Two transistors losing 7 W each and a diode losing 10 W are screwed in a row to a metal cooler, and their backs, at up to 400 V against it, must be insulated yet pass their heat. Each device is a TO-247, whose screw hole is lined with plastic; it is 15.9 wide and lies from 4 to 25 mm above a circuit board, with its M3 screw at height 19 and 17.5 mm from the next. Creepage of 2.5 mm is wanted round every back; a neighbouring rectifier begins 18 mm from the row's nearest screw, and the cooler is 32 mm high. There are 3,000 such rows a year.

Insulation and heat flow pull in opposite directions, so the material is a thin, ceramic-filled silicone of 1.8 W/mK, 0.3 mm thick. A device's back measures 15.9 x 21 mm, but only its bare metal, about 200 mm2, passes the heat, so the strip's resistance is 0.0003 / (1.8 x 0.0002) = 0.8 K/W. The back of the 10 W diode therefore runs about 8 K warmer than the cooler, and slightly more because the contact faces resist too.

One strip covers all three devices, so there is one piece to place and no joint between the backs. It measures 56 x 27 mm: 2.55 mm beyond the outer devices at each end and 3 mm above and below them. Its end stays 7.5 mm from the rectifier.

Three 3.2 mm holes let the M3 screws through and locate the strip. The strip doesn't insulate the screws: the plastic in the devices' own holes keeps them off the live metal. It is flat with 1 mm corners, so a steel-rule die cuts it in one stroke.

The part in CadQuery (millimetres):

```python
"""Input thermal pad, lying flat: x runs along the cooler from its middle, y is the height above the circuit board."""

import cadquery as cq

DEVICE_Z = 19
DEVICE_PITCH = 17.5
PAD_T, PAD_Z, PAD_END = 0.3, (1, 28), 10.5  # one strip a sink, of ceramic-filled silicone with 1.8 W/mK
SINKS = {  # length, devices along it, its two screws, place on the board
    "input": (100, [32, *[-1 - DEVICE_PITCH * k for k in range(3)]], [-45, 10.5], (38, 145, -90)),
    "switch": (70, [DEVICE_PITCH * (k - 1.5) for k in range(4)], [-31.5, 31.5], (-38, 160, 90)),
    "diode": (88, [DEVICE_PITCH * (2 - k) for k in range(5)], [-20, 15.5], (-38, 67, 90))}
devices = SINKS["input"][1][1:]

pad = (
    cq.Workplane("XY", origin=(min(devices) - PAD_END, PAD_Z[0], 0))
    .box(max(devices) - min(devices) + 2 * PAD_END, PAD_Z[1] - PAD_Z[0], PAD_T, centered=False)
    .edges("|Z").fillet(1)
    .faces(">Z").workplane(origin=(0, 0, 0))
    .pushPoints([(x, DEVICE_Z) for x in devices])
    .hole(3.2)
)

result = pad
```
